We need the piece that carries one side of a robot's tilting wrist, and through which a drive shaft runs. Measure along the common axis from the wrist's mounting face, outwards positive.

On the wrist: a 42 mm bore, 7 mm of it free behind the face, and six M3 threads on a 51 circle.
In the fork: a bearing 60 × 75 × 7 from 9.5 to 16.5 mm, and a shaft seal with a 65 mm lip from 5 to 9.
On the shaft: two ball bearings, 19 mm outside and 6 wide, at -7 to -1 and 10 to 16. Between them goes a seal, 16 mm outside and 4 wide, that keeps the wrist's grease from a belt. The shaft turns at about 5,000 rpm and wants 0.1 mm of end play.

The main bearing carries up to 1.3 kN. A pulley runs just outside, so nothing may stand beyond 17 mm. 400 a year.

Every working surface is round and on one axis, so the part is turned from C45 bar and its bearing seats are ground. Steel gives the rubber lip a harder track than aluminium would and holds the press fit of the 60 mm bearing.

Outside there are three steps: a 42 mm spigot, 7 long, which centres it in the wrist; a 65 mm flange, 9.5 long, which is both the seal's track and the bearing's shoulder; and the 60 mm journal, 7 long.

Inside, a 19 mm seat at each end takes a shaft bearing. The land between them is 10.9 mm long. With 11 mm between the shaft's shoulders, that leaves the 0.1 mm of end play. The small seal sits in a 16 mm bore against a 13 mm shoulder.

Six M3 screws pass through the journal's end face. Their heads are sunk 4 mm, so they stay below the end at 16.5 mm and clear the pulley. The part is blackened.

The part goes into the fork from outside, so the 65 mm seal lip has to climb over the flange's inner edge. With only a 0.3 mm chamfer that edge would be 64.4 mm across and could cut the lip. So it has a lead-in at 20° to the axis, 4 mm long, down to 62.1 mm at the mounting face. It ends 1 mm short of the seal.

The model, in FreeCAD:

```python
"""Trunnion."""

import math
import FreeCAD as App
import Part
from FreeCAD import Vector

FIT = 0.04  # play of a pilot, off the shaft
RING_TIGHT, RING_PLAY = {8: 0.004, 60: 0.008}, {19: 0.01, 75: 0.015, 78: 0.015}  # bearings: inner rings are pressed on k5, outer rings slide in H7
CLEAR = {3: 3.4, 4: 4.5, 5: 5.5, 6: 6.6, 8: 9, 10: 11}
SINK = {3: 6, 4: 8, 5: 10, 6: 11, 8: 14, 10: 17}


def polar(r, angle):
    return r * math.cos(math.radians(angle)), r * math.sin(math.radians(angle))


def ring(circle, count, start=0):
    return [polar(circle / 2, start + 360 * k / count) for k in range(count)]


J5_SEAL = (65, 72, 4)
CROSS_SEAL = (10, 16, 4)
J5_BEARING = (60, 75, 7)
SMALL_BEARING = (8, 19, 6)


def journal(bearing):
    return bearing[0] + RING_TIGHT[bearing[0]]


def housing(bearing):
    return bearing[1] + RING_PLAY[bearing[1]]


CROSS_BORE = 42
J5_BEARING_RISE, CROSS_SEAL_RISE = 9.5, 6.5  # the seal lies between the shaft's bearings, lip to the wrist's grease, with a shoulder at its back
# outside and inside as (diameter, z where it ends), start, edge
TRUNNION = ([(CROSS_BORE - FIT / 2, 0), (J5_SEAL[0], J5_BEARING_RISE), (journal(J5_BEARING), 16.5)],  # its land leaves the shaft 0.1 of end play
            [(housing(SMALL_BEARING), -0.95), (CROSS_SEAL[1], CROSS_SEAL_RISE), (13, 8.5), (16, 9.95), (housing(SMALL_BEARING), 16.5)], -7, 0.3)
TRUNNION_SCREWS = ring(51, 6, 30)
SCREW_M, SCREW_GRIP, SCREW_SUNK = 3, 12.5, 3.5
LIP_LEAD, LIP_SLOPE = 4, math.tan(math.radians(20))  # the flange's inner edge leads the fork's seal lip onto its track
LIP_CUT = [(J5_SEAL[0] / 2 + out * LIP_SLOPE, z) for out, z in ((-LIP_LEAD - 1, -1), (1, -1), (1, LIP_LEAD + 1))]  # runs 1 past the edge each way


def revolved(points):
    """The solid that points (radius, z) sweep about the z axis."""
    corners = [Vector(r, 0, z) for r, z in points]
    face = Part.Face(Part.makePolygon(corners + corners[:1]))
    return face.revolve(Vector(0, 0, 0), Vector(0, 0, 1), 360)


def contour(steps, start, edge, side):
    """Points (radius, z) along the outside (side 1) or inside (-1) of a turned piece, with its proud corners chamfered."""
    points = []
    for k, (d, end) in enumerate(steps):
        drops = [side * (d - steps[n][0]) / 2 if 0 <= n < len(steps) else 9 for n in (k - 1, k + 1)]
        for drop, z, way in zip(drops, (start, end), (1, -1)):
            if drop > 0:
                size = min(edge, drop / 2)
                points += [(d / 2 - side * size, z), (d / 2, z + way * size)][::way]
            else:
                points.append((d / 2, z))
        start = end
    return points


def turned(outer, inner, start, edge):
    return revolved(contour(outer, start, edge, 1) + contour(inner, start, edge, -1)[::-1])


cutters = [revolved(LIP_CUT)]
for x, y in TRUNNION_SCREWS:
    cutters.append(Part.makeCylinder(CLEAR[SCREW_M] / 2, SCREW_GRIP + SCREW_SUNK + 1.5, Vector(x, y, -0.5)))
    cutters.append(Part.makeCylinder(SINK[SCREW_M] / 2, SCREW_SUNK + 1, Vector(x, y, SCREW_GRIP)))

trunnion = turned(*TRUNNION)
for cutter in cutters:
    trunnion = trunnion.cut(cutter)

result = trunnion.removeSplitter()
Part.show(result)
```
